This piece lets a robot's thumb swing on the palm and bend at its root. Datum: middle of the bending axis x; z to the thumb's tip, y to the palm, in mm.

The palm's face is at y 9.6. The swing pin, 5.5 thick, runs along y at z −13; its head's underside is 7.45 off the palm. A 0.7 mm return-spring end enters from the palm at z −9.25. The thumb's fork is 11.2 wide inside, on a 2.5 pin, with cheeks of 8 radius, and bends up to 110° from +z toward −y. A spring of 0.8 wire, 12.2 mean diameter, opens it.

A 1 mm tendon bends the thumb: it leaves its 2 mm sheath toward +z at x 8.4, y −5, pulling 340 N. Another sheath passes at x −4.4. A second tendon, ending in a 3 × 3.4 nipple, swings the thumb 70° with 1.7 N m; its travel is at most 9.8. Make two a year, one shape for both hands.

Two axes at right angles, 13 mm apart, have to meet in one small, stiff piece, so I mill it from 7075.

The swing tendon wraps a drum under the lug. At a lever of 7 mm it pulls 243 N and travels 7 × 1.22 = 8.6 mm, within the 9.8 allowed, and the lever stays the same at every angle. The drum is 1.3 mm high for the 1 mm tendon. With the 6 mm lug it leaves 0.15 mm under the pin's head.

The tongue is 11 mm thick, 0.2 less than the fork. One side has a ring groove for the opening spring. The other is cut back to x −3.3, so the passing sheath has room.

A column beside the tongue ends the bending tendon's sheath. Its head is 4 mm wide and 2.7 mm thick. The 340 N act 2 mm from its step: 680 N mm on 4.9 mm³ gives 140 MPa, well within 7075.

The part in CadQuery (millimetres):

```python
"""Thumb yoke. Its origin is the pitch axis. Its lug stands on the palm on a drum, round which the tendon that swings the thumb is laid."""

import math
import cadquery as cq


def sin(degrees):
    return math.sin(math.radians(degrees))


def cos(degrees):
    return math.cos(math.radians(degrees))


def drill(body, face, points, d, depth):
    """Holes into a face: a workplane whose normal points out of the piece."""
    return body.cut(face.pushPoints(points).circle(d / 2).extrude(-depth))


SNUG = 0.02
RUN = 0.03

LUG = 6
PLAY = 0.3
KNUCKLE_D = 5.5
YOKE = 13
JOINT_R = 8
FINGER_W = 18
CHEEK_X = 5.6
FULL = 2 * CHEEK_X - 0.2  # the tongue's thickness, 0.2 less than the fork's inside
PIN = 2.5  # of the bending axis
TENDON = 1
SHEATH = 2
SEAT_DEPTH = 2
NIPPLE = (3, 3.4)
TENDON_LEVER = 5
TENDON_ROOM = 1.2
TENDON_X = (FINGER_W - TENDON_ROOM) / 2
SHEATH_ROOM = 2.3
SEAT_BLOCK = (10, 5.9, 3.2)
THUMB_LUG_R = 7.5
SWING_LEVER = 7
SWING_DRUM = 1.3
SWING_NIPPLE = (-1, 7.6)
THUMB_SEAT = (TENDON_X, -TENDON_LEVER, -14)
THUMB_COLUMN = (6, -11.3, -17)  # the column that carries it: inner side, front, back
THUMB_POSE = (55, 84, 22)

# The torsion springs' two ends are bent along their axis.
FINGER_SPRING_RADIUS, FINGER_SPRING_WIRE, FINGER_SPRING_POCKET = 6.1, 0.8, 3.9
PIVOT_SPRING_RADIUS, PIVOT_SPRING_WIRE = 3.75, 0.7
PIVOT_SPRING_REACH = 2  # of the end that crosses to the other piece
SPRING_END = 1.5
SPRING_GROOVE = 2.1


def side_face(x):
    """A finger's pieces are drawn from the side: u is y, v is z."""
    return cq.Workplane("YZ", origin=(x, 0, 0))


r, far, (inner, front, back) = JOINT_R + PLAY, 2 * YOKE, THUMB_COLUMN
sole, crown = cq.Workplane("ZX", origin=(0, r + SWING_DRUM, 0)), -TENDON_LEVER - 2.2
half, side, tail = FULL / 2, THUMB_LUG_R, -YOKE - THUMB_LUG_R
seat = THUMB_SEAT[2]

# The lug: corners (z, x), or (z, x, fillet radius)
corners = [
    (0, -half),
    (0, half),
    (-r, half, 2.1),
    (front, SEAT_BLOCK[0]),
    (back, SEAT_BLOCK[0]),
    (tail, 3, 5),
    (tail, -side, 7),
    (-r - 2, -side, 2),
    (-r, -half, 2.1),
]
lug = (
    cq.Workplane("ZX", origin=(0, r - LUG, 0))
    .polyline([c[:2] for c in corners])
    .close()
    .extrude(LUG)
)
for z, x, radius in (c for c in corners if len(c) == 3):
    lug = lug.edges(cq.selectors.NearestToPointSelector((x, r - LUG / 2, z))).fillet(radius)

column = (
    side_face(inner)
    .polyline([
        (r, front),
        (crown, front),
        (crown, seat),
        (2 - TENDON_LEVER, seat),
        (2 - TENDON_LEVER, back),
        (r, back),
    ])
    .close()
    .extrude(SEAT_BLOCK[0] - inner)
)
drum = sole.pushPoints([(-YOKE, 0)]).circle(SWING_LEVER - TENDON / 2).extrude(-SWING_DRUM)

part = side_face(0).circle(r).extrude(FULL / 2, both=True).union(lug).union(column).union(drum)

# Beside the tongue, the room of the sheath that goes on to the next joint
part = part.cut(
    side_face(SHEATH_ROOM - CHEEK_X)
    .polyline([(r - LUG, far), (r - LUG, -far), (-far, -far), (-far, far)])
    .close()
    .extrude(-FINGER_W / 2)
)

# The seat that the sheath's end bears in, and the hole for its tendon
seat_face = cq.Workplane(cq.Plane(THUMB_SEAT, (1, 0, 0), (0, 0, -1)))
seat_d = SHEATH + 0.05
part = drill(part, seat_face, [(0, 0)], seat_d, SEAT_DEPTH)
# the cone at the end of the hole
drill_point = cq.Solid.makeCone(
    seat_d / 2 - 0.01,
    0,
    0.3 * seat_d,
    pnt=cq.Vector(TENDON_X, -TENDON_LEVER, seat + SEAT_DEPTH),
    dir=cq.Vector(0, 0, 1),
)
part = part.cut(cq.Workplane(obj=drill_point))
part = drill(part, seat_face, [(0, 0)], TENDON + 0.2, front - seat)

part = drill(part, side_face(FULL / 2), [(0, 0)], PIN + RUN, FULL)
part = drill(part, sole, [(-YOKE, 0)], KNUCKLE_D, LUG + SWING_DRUM)
part = drill(part, sole, [(SWING_NIPPLE[1] - YOKE, SWING_NIPPLE[0])], NIPPLE[0] - SNUG, NIPPLE[1] + 0.6)
part = drill(part, sole, [(PIVOT_SPRING_RADIUS - YOKE, 0)], PIVOT_SPRING_WIRE + 0.2, PIVOT_SPRING_REACH + 0.5)

# In the tongue's side, the seat of the spring that opens its joint
floor = side_face(FULL / 2 - FINGER_SPRING_POCKET)
part = part.cut(
    floor.circle(FINGER_SPRING_RADIUS + SPRING_GROOVE / 2)
    .circle(FINGER_SPRING_RADIUS - SPRING_GROOVE / 2)
    .extrude(FINGER_SPRING_POCKET)
)
# The anchor is the angle, from +z toward +y, of the hole for the spring's end.
anchor = 180 - THUMB_POSE[1]
part = drill(
    part,
    floor,
    [(FINGER_SPRING_RADIUS * sin(anchor), FINGER_SPRING_RADIUS * cos(anchor))],
    FINGER_SPRING_WIRE + 0.2,
    SPRING_END + 0.5,
)

result = part
```
